We need the first few millimetres of a soft, liquid-filled arm, where it meets its metal supply tube. Five a year.

Take the supply tube's shoulder as z = 0. Above it stands a spigot 0.6 mm in diameter and 3 mm long; the shoulder itself is 0.7 mm across. Your piece is glued over the spigot, down to the shoulder.

At x = 0.4, z = 5.3 mm it runs on, without a seam or step, into the arm. There the arm is a flattened tube, 1.0 mm wide along x and 0.4 mm thick along y, with a wall of 0.006 mm. Its film is creased there, by up to 0.035 mm in or out, and your piece must end on the same creases. A swelling of resin will be formed round the outside from z = 0.7 to 4.8 mm.

The liquid inside is dilute sodium sulfate at up to 3.4 bar. It must not leak, and the passage must stay open.

The piece has to change from a round glued joint to a thin flat tube without a seam. I make it in PET, in one with the arm: the tube is blown thin beyond the neck, and the neck keeps its thicker wall.

The neck's bore is 0.63 mm, which leaves 0.015 mm all round the spigot for glue. Its wall is 0.03 mm, so its outside is 0.69 mm and doesn't stand proud of the shoulder. Pressure pulls on the joint with 0.34 × π/4 × 0.63² = 0.11 N, spread over 5.7 mm² of glue.

The neck stays round for 3.2 mm, just past the spigot's end. Over the next 2.1 mm it flattens, thins to 0.006 mm and moves 0.4 mm sideways to meet the arm. The highest hoop stress is at that thin end: 0.34 × 1.0 / (2 × 0.006) = 28 MPa. In the neck it is under 4 MPa.

CAD program (CadQuery, mm):

```python
"""Arm root."""

import math
import cadquery as cq

ARM_W, ARM_T = 1.0, 0.4
FILM, NECK_WALL = 0.006, 0.03
CREASE, FACETS = 0.035, 24
NECK_BORE, NECK_L, NECK_DROP = 0.63, 3.2, 1.6  # it is glued on the supply tube's spigot, down to the shoulder, with an epoxy that cures in the heat that sets the arm's curl
ARM_ROOT_X, ARM_ROOT_H = 0.4, 3.7  # where the curl begins: x, and the height above a level NECK_DROP over the shoulder
SMOOTH = [0] * FACETS
M32, M64 = 2**32 - 1, 2**64 - 1


def sha512(data):
    """The SHA-512 digest of a text short enough for one block (under 112 bytes)."""
    def rotr(v, n):
        return (v >> n | v << (64 - n)) & M64

    def cube_root(n):
        root = 0
        for bit in range(67, -1, -1):
            if (root | 1 << bit) ** 3 <= n:
                root |= 1 << bit
        return root

    primes = [p for p in range(2, 410) if all(p % d for d in range(2, p))]
    start = [math.isqrt(p << 128) & M64 for p in primes[:8]]
    block = (data + b"\x80").ljust(112, b"\0") + (8 * len(data)).to_bytes(16, "big")
    w = [int.from_bytes(block[i:i + 8], "big") for i in range(0, 128, 8)]
    for i in range(16, 80):
        s0 = rotr(w[i - 15], 1) ^ rotr(w[i - 15], 8) ^ (w[i - 15] >> 7)
        s1 = rotr(w[i - 2], 19) ^ rotr(w[i - 2], 61) ^ (w[i - 2] >> 6)
        w.append((w[i - 16] + s0 + w[i - 7] + s1) & M64)
    a, b, c, d, e, f, g, h = start
    for p, word in zip(primes, w):
        t1 = h + (rotr(e, 14) ^ rotr(e, 18) ^ rotr(e, 41)) + ((e & f) ^ (~e & g)) + (cube_root(p << 192) & M64) + word
        t2 = (rotr(a, 28) ^ rotr(a, 34) ^ rotr(a, 39)) + ((a & b) ^ (a & c) ^ (b & c))
        a, b, c, d, e, f, g, h = (t1 + t2) & M64, a, b, c, (d + t1) & M64, e, f, g
    return b"".join(((u + v) & M64).to_bytes(8, "big") for u, v in zip(start, (a, b, c, d, e, f, g, h)))


def random_shares(seed, count):
    """Repeatable numbers from 0 to 1 (Mersenne Twister, up to 113 of them) for a text seed."""
    data = seed.encode()
    number = int.from_bytes(data + sha512(data), "big")
    key = []
    while number:
        key.append(number & M32)
        number >>= 32

    mt = [19650218]
    for i in range(1, 624):
        mt.append((1812433253 * (mt[-1] ^ (mt[-1] >> 30)) + i) & M32)
    i = 1
    for k in range(624 + 623):
        mixed = mt[i - 1] ^ (mt[i - 1] >> 30)
        if k < 624:
            j = k % len(key)
            mt[i] = ((mt[i] ^ (mixed * 1664525)) + key[j] + j) & M32
        else:
            mt[i] = ((mt[i] ^ (mixed * 1566083941)) - i) & M32
        i += 1
        if i == 624:
            mt[0], i = mt[623], 1
    mt[0] = 0x80000000

    words = []
    for k in range(2 * count):
        y = (mt[k] & 0x80000000) | (mt[k + 1] & 0x7FFFFFFF)
        y = mt[k + 397] ^ (y >> 1) ^ (0x9908B0DF if y & 1 else 0)
        y ^= y >> 11
        y ^= (y << 7) & 0x9D2C5680
        y ^= (y << 15) & 0xEFC60000
        words.append(y ^ (y >> 18))
    return [((u >> 5) * 2**26 + (v >> 6)) / 2**53 for u, v in zip(words[::2], words[1::2])]


def creases(seed):
    return [-CREASE + 2 * CREASE * share for share in random_shares(seed, FACETS)]


def film_outline(inside, flat, dents):
    """The tube's section, from the round neck (flat 0) to the flattened arm (1); +x is the outside of the curl."""
    neck, inset, points = NECK_BORE + 2 * NECK_WALL, inside * (NECK_WALL + (FILM - NECK_WALL) * flat), []
    thick, wide, power = neck + (ARM_T - neck) * flat, neck + (ARM_W - neck) * flat, 1 - 0.2 * flat
    for k, dent in enumerate(dents):
        c, s = math.cos(2 * math.pi * k / FACETS), math.sin(2 * math.pi * k / FACETS)
        points.append(((thick / 2 - inset + dent) * math.copysign(abs(c) ** power, c), (wide / 2 - inset + dent / 4) * math.copysign(abs(s) ** power, s)))
    return points


def along(share):
    """The place at a share of the length's way, from the top of the neck to where the curl begins."""
    return ARM_ROOT_X * share, NECK_L + (NECK_DROP + ARM_ROOT_H - NECK_L) * share


shared = creases("Arm")
# sections as place (x, z), flatness and creases
rings = [
    ((0, 0), 0, SMOOTH),
    (along(0), 0, SMOOTH),
    (along(0.35), 0.5, creases("Arm root")),
    (along(0.7), 0.9, shared[::-1]),
    (along(1), 1, shared),
]


def loft_rings(inside):
    wires = []
    for (x, z), flat, dents in rings:
        # the section's x lies along y, and its y along -x
        points = [cq.Vector(x - v, u, z) for u, v in film_outline(inside, flat, dents)]
        wires.append(cq.Wire.makePolygon(points, close=True))
    return cq.Workplane(obj=cq.Solid.makeLoft(wires, True))


result = loft_rings(False).cut(loft_rings(True))
```
